- Holds a strip of LEDs behind the upright light in a truck's front cover, so that the lens glows evenly.
- Lens: its back is flat, 230 long and 30 wide, with round ends. This face is the datum.
- LED tape: self-adhesive, 200 x 8, 1.2 high with its LEDs, one every 12.5 mm. It faces the lens.
- Three leads of 3 mm leave side by side at the tape's upper end. People pull on them when the cover comes off, and the solder joints must not feel it.
- No load beyond that pull, its own weight and vibration. Indoors.
- 200 a year.

LEDs right against the lens would show as dots, so the tape needs a distance, held the same all along. A channel gives it: 28 wide, 200 long, with its rims glued to the lens's back and the tape stuck to its floor, 8 behind that back. The LEDs then shine across 6.8 mm.

The side walls are 3 mm thick, which makes a fair glue line and still leaves 22 inside for the 8 mm tape. The rims stay 1 mm within the lens's edges. The floor is 2 mm.

At the upper end the floor runs on by 16 mm as a tail. Two slots of 2 x 4, 14 apart, take a cable tie over the three leads, so a pull ends there and not at the solder.

Printing suits 200 a year without a tool, and white resin throws stray light forward.

CAD program (FreeCAD, mm):

```python
"""Centre carrier. z = 0 is the lens's front face; its back, the datum, lies at z = -9. y runs up the light."""

import FreeCAD as App
import Part
from FreeCAD import Vector


def pair(half, middle=0):
    return middle + half, middle - half


def block(xs, ys, zs):
    """A box between those limits."""
    size = [max(v) - min(v) for v in (xs, ys, zs)]
    return Part.makeBox(*size, Vector(min(xs), min(ys), min(zs)))


LENS_BACK = 9
TAPE_L = 200
CARRIER_T = 2
CHANNEL_HALF, CHANNEL_DEPTH, CHANNEL_TAIL, LEAD_TIE = 14, 17, 16, (2, 4)

channel = block(pair(CHANNEL_HALF), pair(TAPE_L / 2), (-CHANNEL_DEPTH, -LENS_BACK))
channel = channel.cut(block(pair(CHANNEL_HALF - 1.5 * CARRIER_T), pair(TAPE_L / 2), (-CHANNEL_DEPTH, -LENS_BACK)))

floor_z = (-CHANNEL_DEPTH - CARRIER_T, -CHANNEL_DEPTH)
floor = block(pair(CHANNEL_HALF), (-TAPE_L / 2, TAPE_L / 2 + CHANNEL_TAIL), floor_z)
# upright edges at the end of the tail
corners = [e for e in floor.Edges
           if e.CenterOfMass.y > TAPE_L / 2 and abs(e.CenterOfMass.x) > CHANNEL_HALF / 2]
floor = floor.makeFillet(4, corners)
for x in pair(7):
    floor = floor.cut(block(pair(LEAD_TIE[0] / 2, x), pair(LEAD_TIE[1] / 2, (TAPE_L + CHANNEL_TAIL) / 2), floor_z))

result = channel.fuse(floor).removeSplitter()
Part.show(result)
```
